- The right half of a service robot's rear skull; it joins a left half at the head's middle plane.
- Datum: the nodding axis. The finished head may be up to 180 mm wide, 225 deep and 225 high.
- A metal bracket carries the head. Its top face is at height 70, with M4 threads; two of them fall on this half, 4 mm from the middle plane and 10 mm ahead of and behind the axis.
- A camera, 90 × 25 × 25 mm, looks forward from the forehead. Its back is 53 mm ahead of the axis at height 143.5, with a screw 38 mm to each side. Its lead leaves from the back.
- A separate face cover, 2.5 mm thick, lies flush in front and over the crown. Between it and the skull runs a light strip about 7 mm wide, fed from inside on this side.
- The neck needs an open underside for 27° of nod each way.
- 50 a year; desktop printer.

A whole skull won't fit the printer, so it is split at the middle plane, printed in resin, bonded to its partner and painted as one. Printing also lets the inner supports grow straight out of the shell, which is about 3.5 mm thick where the head is widest and thins to about 1.4 mm low at the back.

There are three of them. A 6 mm shelf at height 70 lies on the bracket, with two 4.5 mm holes for this half's M4 screws. A 7 mm wall behind the camera takes a 2.9 mm tapping screw in a 2.3 mm hole, and half of a 12 mm opening for the camera's lead. Along the front and upper edge a ledge, set 2.6 mm below the skin, forms the floor of the light strip's groove and runs on 4 mm under the face cover, which is stuck to it and ends up flush.

A 4.5 mm hole through the side leads the strip's cores inward. The underside is cut away along a jaw line, so that the head can nod over the neck.

CAD program (build123d, mm):

```python
"""Right skull half."""

import math
from functools import cache
from itertools import accumulate
from build123d import *

X, Y, Z = Vector(1, 0, 0), Vector(0, 1, 0), Vector(0, 0, 1)


def sin(angle):
    return math.sin(math.radians(angle))


def cos(angle):
    return math.cos(math.radians(angle))


def tan(angle):
    return math.tan(math.radians(angle))


def facing(point, way):
    """A place whose z points along way."""
    way = Vector(way).normalized()
    return Location(Plane(point, x_dir=Y.cross(way) if abs(way.Y) < 0.9 else X - way * way.X, z_dir=way))


SEAM = 0.1  # the glue line between covers
HEAD = ((-14, 52, -72, 48, 2.8), (0, 63, -88, 57, 2.9), (15, 67, -93, 64, 2.8), (33, 72, -96, 77, 2.8), (69, 79, -99, 99, 2.8), (106, 82, -100, 108, 2.7), (142, 78, -97, 105, 2.7),
        (160, 70, -87, 96, 2.6), (178, 53, -63, 78, 2.4), (191, 30, -35, 48, 2.1), (197, 7, -8, 12, 2))
CAMERA_BOLTS = ((38, 0), (-38, 0))
HEAD_WALL = 2.5
BRIDGE_Z = (70, 76)
HEAD_BOLTS = [(x, y) for x in (-4, 16) for y in (10, -10)]
JAW = ((-120, -16), (-76, -13), (15, 12), (120, 15))
VISOR_LINE = ((-120, -2), (-84, 6, 10), (-81, 26), (-81, 72), (-77, 112), (-66, 143, 22), (20, 151, 50), (50, 168), (80, 215))  # middle of the light line, seen from the side
LIGHT_LINE = 3.6  # half its width
LEDGE_OPENING = ((27.5, 16, 24), (36, 42), (48, 99), (56.5, 141), (50, 152))  # from the front: the ledge under the visor ends here, in a blunt edge
FOREHEAD_SLOT, HEAD_CAMERA_Y, STRIP_LEAD = (35, 133, 154), -53, (-15, 147.5)
HIGH = (Align.CENTER, Align.CENTER, Align.MAX)
CLEAR = {2: 2.4, 2.5: 2.9, 3: 3.4, 4: 4.5, 5: 5.5, 6: 6.6, 8: 9, 10: 11}
CUT, KEEP = Mode.SUBTRACT, Mode.INTERSECT
FAR = 600  # beyond any piece


def on_x(x, points, way=1):
    """Places on a face square to x, from (y, z) points; way is the side to which the face looks."""
    return [facing((x, y, z), X * way) for y, z in points]


def on_y(y, points, way=1):
    return [facing((x, y, z), Y * way) for x, z in points]


def on_z(z, points, way=1):
    return [facing((x, y, z), Z * way) for x, y in points]


def drill(places, d, depth):
    with Locations(*places):
        Cylinder(d / 2, depth, align=HIGH, mode=CUT)


def block(x, y, z, mode=Mode.ADD):
    """A box between limits."""
    with Locations((min(x), min(y), min(z))):
        Box(abs(x[1] - x[0]), abs(y[1] - y[0]), abs(z[1] - z[0]), align=(Align.MIN,) * 3, mode=mode)


def flat(edges):
    """The face within edges, looking up."""
    face = Face(Wire(edges))
    return face if face.normal_at().Z > 0 else Face(Wire([edge.reversed(reconstruct=True) for edge in edges[::-1]]))


def rounded(points, radius):
    """A polygon with round corners; a point's third number is its own radius."""
    edges, ends = [], []
    for before, here, after in zip([points[-1], *points], points, [*points[1:], points[0]]):
        r, at = here[2] if len(here) > 2 else radius, Vector(here[:2])
        back, on = (Vector(before[:2]) - at).normalized(), (Vector(after[:2]) - at).normalized()
        half = back.get_angle(on) / 2
        ends.append((at + back * (r / tan(half)), at + on * (r / tan(half))))
        if r:
            edges.append(Edge.make_three_point_arc(ends[-1][0], at + (back + on).normalized() * (r / sin(half) - r), ends[-1][1]))
    edges += [Edge.make_line(a[1], b[0]) for a, b in zip(ends, [*ends[1:], ends[0]]) if (a[1] - b[0]).length > 1e-4]
    return flat(edges)


def across_x(x, face, mode=Mode.ADD):
    """Extrudes a face drawn in (y, z) between two limits of x."""
    extrude(Plane.YZ.offset(min(x)) * face, abs(x[1] - x[0]), dir=X, mode=mode)


def across_y(y, face, mode=Mode.ADD):
    """Extrudes a face drawn in (x, z) between two limits of y."""
    extrude(Plane.XZ.offset(-min(y)) * face, abs(y[1] - y[0]), dir=Y, mode=mode)


def row_at(rows, share):
    """The row at a share of the way along a body, on curves that pass through the given rows and never overshoot them."""
    steps = [math.hypot(b[0] - a[0], max(abs(v - u) for u, v in zip(a[1:4], b[1:4]))) for a, b in zip(rows, rows[1:])]
    rates = [[(v - u) / h for u, v in zip(a, b)] for a, b, h in zip(rows, rows[1:], steps)]
    slopes = [rates[0], *([2 * p * q / (p + q) if p * q > 0 else 0 for p, q in zip(a, b)] for a, b in zip(rates, rates[1:])), rates[-1]]
    starts = [0, *accumulate(steps)]
    k = max(i for i in range(len(steps)) if i == 0 or starts[i] <= share * starts[-1])
    t, h = (share * starts[-1] - starts[k]) / steps[k], steps[k]
    return [(1 + 2 * t) * (1 - t) ** 2 * a + t * (1 - t) ** 2 * h * p + t * t * (3 - 2 * t) * b + t * t * (t - 1) * h * q
            for a, b, p, q in zip(rows[k], rows[k + 1], slopes[k], slopes[k + 1])]


def skin_point(rows, share, angle, wall=0, draft=0):
    """A point of a lofted body, moved in by wall; both ends stay flat."""
    def point(s, a):
        z, half, front, back, full = row_at(rows, s)
        reach = (abs(cos(a)) ** full + abs(sin(a)) ** full) ** (-1 / full)
        y = (back if sin(a) > 0 else -front) * reach * sin(a)
        return Vector((half - tan(draft) * abs(y)) * reach * cos(a), y, z)

    here = point(share, angle)
    if not wall:
        return here
    normal = (point(share, angle + 0.5) - point(share, angle - 0.5)).cross(point(share + 0.002, angle) - point(share - 0.002, angle)).normalized()
    level = Vector(normal.X, normal.Y, 0)
    return here - normal * wall if 0 < share < 1 else here - level * (wall / level.length ** 2)


def lofted(rows, wall=0, count=10, draft=0):
    """A smooth solid through the rows, less wall all round."""
    around_count, sections = 24, []
    for k in range(count):
        points = [skin_point(rows, k / (count - 1), 90 + 360 * (i + 0.5) / around_count, wall, draft) for i in range(around_count)]
        sections.append(Wire([Edge.make_spline(points, periodic=True, parameters=list(range(around_count + 1)))]))
    return Solid.make_loft(sections)


def room(rows, wall, low=-1, high=-1):
    """Rows of the hollow in a printed shell. Each end moves in by low or high; less than 0 leaves it open."""
    z0, z1 = rows[0][0], rows[-1][0]
    most = [max(abs(r[i]) for r in rows) for i in (1, 2, 3)]
    domed = max(low, high) > 0
    return tuple((z0 + low + (r[0] - z0) * (z1 - high - z0 - low) / (z1 - z0),
                  *(v * (1 - wall / m) if domed and r[0] > 0 else v - math.copysign(wall, v) for v, m in zip(r[1:4], most)), r[4]) for r in rows)


def mirrored(points):
    """A whole outline from its right half."""
    return [*points, *((-u, *rest) for u, *rest in points[::-1])]


def pilot(places, d, depth):
    """Holes for tapping screws."""
    drill(places, round(0.78 * d, 1), depth)


@cache
def head_body(inset=0):
    return lofted(room(HEAD, inset, 0.3, inset) if inset > 0 else HEAD, count=16)


def visor_side(shift):
    """All that lies before and above the light line, seen from the side; shift moves the line toward the skull."""
    points = [Vector(p[:2]) for p in VISOR_LINE]
    ways, line = [(q - p).normalized() for p, q in zip(points, points[1:])], []
    for here, given, a, b in zip(points, VISOR_LINE, [ways[0], *ways], [*ways, ways[-1]]):
        radius = 0 if a == b else (given[2] if len(given) > 2 else 30) + math.copysign(1, a.cross(b).Z) * shift
        line.append((*tuple(here + (a + b).cross(Z) * (shift / (1 + a.dot(b))))[:2], radius))
    return rounded([*line, (line[-1][0], FAR, 0), (line[0][0], FAR, 0)], 0)


def listed(vector):
    return [round(v, 4) + 0 for v in vector]


def point(frame, *where):
    return listed((frame * Pos(*where)).position)


side = -1

# Split in the middle to fit the printer, then bonded and painted as one
everywhere, camera_z = (-FAR, FAR), sum(FOREHEAD_SLOT[1:]) / 2
with BuildPart() as inner:
    block(everywhere, (-18, 40), BRIDGE_Z)
    across_y((HEAD_CAMERA_Y, HEAD_CAMERA_Y + 7), rounded(mirrored([(100, 108), (100, 130), (52, 130), (46, camera_z + 8)]), 0))
    add(head_body(HEAD_WALL + 0.6), mode=KEEP)
with BuildPart() as ledge:
    add(head_body(HEAD_WALL + SEAM))
    add(head_body(2 * HEAD_WALL), mode=CUT)
    across_x(everywhere, visor_side(-LIGHT_LINE - 4), CUT)
    across_y((-FAR, HEAD_CAMERA_Y), rounded(mirrored(LEDGE_OPENING), 0), CUT)
with BuildPart() as skull:
    add(head_body())
    across_x(everywhere, visor_side(LIGHT_LINE + SEAM), CUT)
    add(head_body(HEAD_WALL + 1), mode=CUT)
    add(ledge.part & Solid.extrude(Plane.YZ.offset(-FAR) * visor_side(LIGHT_LINE + 5), X * 2 * FAR))
    add(inner.part)
    across_x(everywhere, rounded([*JAW, (JAW[-1][0], -FAR), (JAW[0][0], -FAR)], 0), CUT)
    drill(on_z(BRIDGE_Z[1], HEAD_BOLTS), CLEAR[4], 6)
    pilot(on_y(HEAD_CAMERA_Y, [(x, camera_z) for x, _ in CAMERA_BOLTS], -1), 2.9, 7)
    drill(on_y(HEAD_CAMERA_Y, [(0, camera_z - 4)], -1), 12, 7)
    drill(on_x(-60, [STRIP_LEAD]), 4.5, 30)
    block((side * SEAM / 2, side * FAR), everywhere, everywhere, KEEP)

result = skull.part
```
